- Carries the operator's controls on the sloping front of a benchtop filling machine.
- Closes an opening in a welded steel shell: 397 mm between the side walls, 150 mm along the slope, 35° from upright. The shell's front corners have a 48 mm outside radius in plan and 1.5 mm walls. The panel is joined to these walls all round, except at its top edge.
- Controls: a touch screen with a 138 x 86 mm bezel and a 132 x 80 mm cut-out, and four switches for 22.3 mm holes: power, reset, emergency stop and start.
- The largest switch bezel is 30 mm across and the stop's mushroom head 36 mm. Contact blocks behind are 30 x 40 mm.
- The stop is struck with the palm; gloved fingers must not catch its neighbours.
- Wiped with alcohol. 150 a year.

The panel is flat, so I laser-cut it from 1.5 mm DC01, the same thickness as the shell, which suits welding and a shared coating. No tooling is needed at 150 a year.

The shell's round corners, cut by a sloping plane, become ellipses. The lower corners therefore follow quarter ellipses of 46.5 x 82.6 mm, and the panel meets the wall without a filler piece.

All controls share one row, 74 mm below the top edge. That puts the screen almost midway in the 149 mm height, with about 31 mm of sheet above its bezel and 32 mm below. The screen is in the centre, with switches at 105 and 157 mm on either side. The stop sits at 105 mm on the right: its head is 18 mm from the screen's bezel and 19 mm from the start button's, so a palm finds it and a finger on start does not.

CAD program (CadQuery, mm):

```python
"""Front panel. Lies on the row of controls, its face at z = 0; welded between the shell's walls."""

import math
import cadquery as cq

BASE_HALF = 200
SHEET = 1.5
SHELL_TOP = 196
SHELL_R = 48
CREASE_Z = 73
SLOPE = 35  # the front panel, from upright
SLOPE_L = (SHELL_TOP - CREASE_Z) / math.cos(math.radians(SLOPE))
WALL_X = BASE_HALF - SHEET
CONTROLS_DOWN = 74  # the row of controls, down the panel from its top edge
POWER_X, RESET_X, STOP_X, START_X = -157, -105, 105, 157
BUTTON_HOLE = 22.3
SCREEN_CUT = (132, 80)

slope = math.radians(SLOPE)
knee = CONTROLS_DOWN - SLOPE_L + SHELL_R / math.sin(slope)
depth = SHELL_R / math.sin(slope) - SHEET * math.tan(slope)

screen = (
    cq.Workplane("XY")
    .rect(*SCREEN_CUT)
    .extrude(-SHEET)
    .edges("|Z")
    .fillet(1)
)

panel = (
    cq.Workplane("XY")
    .moveTo(-WALL_X, knee)
    .ellipseArc(SHELL_R - SHEET, depth, 180, 270)
    .lineTo(BASE_HALF - SHELL_R, knee - depth)
    .ellipseArc(SHELL_R - SHEET, depth, 270, 360)
    .lineTo(WALL_X, CONTROLS_DOWN)
    .lineTo(-WALL_X, CONTROLS_DOWN)
    .close()
    .extrude(-SHEET)
    .cut(screen)
    .pushPoints([(x, 0) for x in (POWER_X, RESET_X, STOP_X, START_X)])
    .circle(BUTTON_HOLE / 2)
    .cutBlind(-SHEET)
)

result = panel
```
